- A panelboard's inner front has a sunken cover over the main breaker. Its recess is open at the end; this piece closes it and fills the gap to the next plate, leaving a flat for the nameplate.
- Datum: the front face, z = 0; the seam with the sunken cover, y = 0; the centre line, x = 0.
- The next plate begins at y = 36. All plates are 300 mm wide.
- Recess: 240 mm wide inside, floor at z = −16.
- Side channels lie under the plates from z = −1.5, with pilot holes for 4.2 mm screws at x = ±135, y = 9.9.
- No opening may admit a finger: 12 mm at most.
- 2,000 a year, dry indoor air.

One sheet can be both strip and end wall if its edge is turned down across the recess's open end. I take 1.5 mm steel, 300 mm wide and 35.4 mm long, which leaves 0.6 mm for the seams.

The lip reaches down to z = −14 and is 226 mm wide. That leaves 2 mm above the recess's floor and 7 mm at each side, too little for a finger, and the lip stays clear of the cover's bend radii. Only this middle part of the edge is bent. Beside it the sheet is cut back by 3.75 mm, so the bend ends freely and the flat ends lie on the channels.

One screw at each end is enough for so short a strip. Their 5.3 mm holes leave room to line up the seams. It is a laser blank with one bend, then powder coated.

The model, in CadQuery:

```python
"""Nameplate strip."""

import cadquery as cq

CLEAR_48 = 5.3
BOX_L = 1727
SHEET = 1.5  # 16 gauge as metric stock
MID = BOX_L / 2
PITCH = 25.4
POST_ROWS = (-26, -11, 11, 26)
FRONT_L = 1547
PLATE_W = 300
PLATE_SCREW_X = 135
SEAMS, SEAM_GAP = (MID - FRONT_L / 2, 248, 498, 534, 1503, MID + FRONT_L / 2), 0.6
PLATE_ROWS = (-29, -23, -16, -14, -4, 4, 18, 24, 29)
RECESS_LIP_W = 226
RECESS_LIP_D = 14


def row_y(row):
    return MID + row * PITCH


SIDES = (-1, 1)


def plate_length(k):
    return SEAMS[k + 1] - SEAMS[k] - SEAM_GAP


def plate_holes(k):
    """The screw holes of the k-th plate, whose origin is on its face at its near edge."""
    ys = [row_y(row) - SEAMS[k] for row in PLATE_ROWS + POST_ROWS if SEAMS[k] < row_y(row) < SEAMS[k + 1]]
    places = [(s * PLATE_SCREW_X, y) for s in SIDES for y in ys]
    return cq.Workplane("XY").pushPoints(places).circle(CLEAR_48 / 2).extrude(-SHEET)


length = plate_length(2)
flat = length - 2.5 * SHEET

# The sheet with its lip, bent at an inside radius of one thickness
lip = (
    cq.Workplane("YZ")
    .moveTo(length, 0)
    .lineTo(2 * SHEET, 0)
    .tangentArcPoint((0, -2 * SHEET), relative=False)
    .lineTo(0, -RECESS_LIP_D)
    .lineTo(SHEET, -RECESS_LIP_D)
    .lineTo(SHEET, -2 * SHEET)
    .tangentArcPoint((2 * SHEET, -SHEET), relative=False)
    .lineTo(length, -SHEET)
    .close()
    .extrude(RECESS_LIP_W / 2, both=True)
)

plate = (
    cq.Workplane("XY")
    .box(PLATE_W, flat, SHEET, centered=(True, False, False))
    .translate((0, length - flat, -SHEET))
    .union(lip)
    .cut(plate_holes(2))
)

result = plate
```
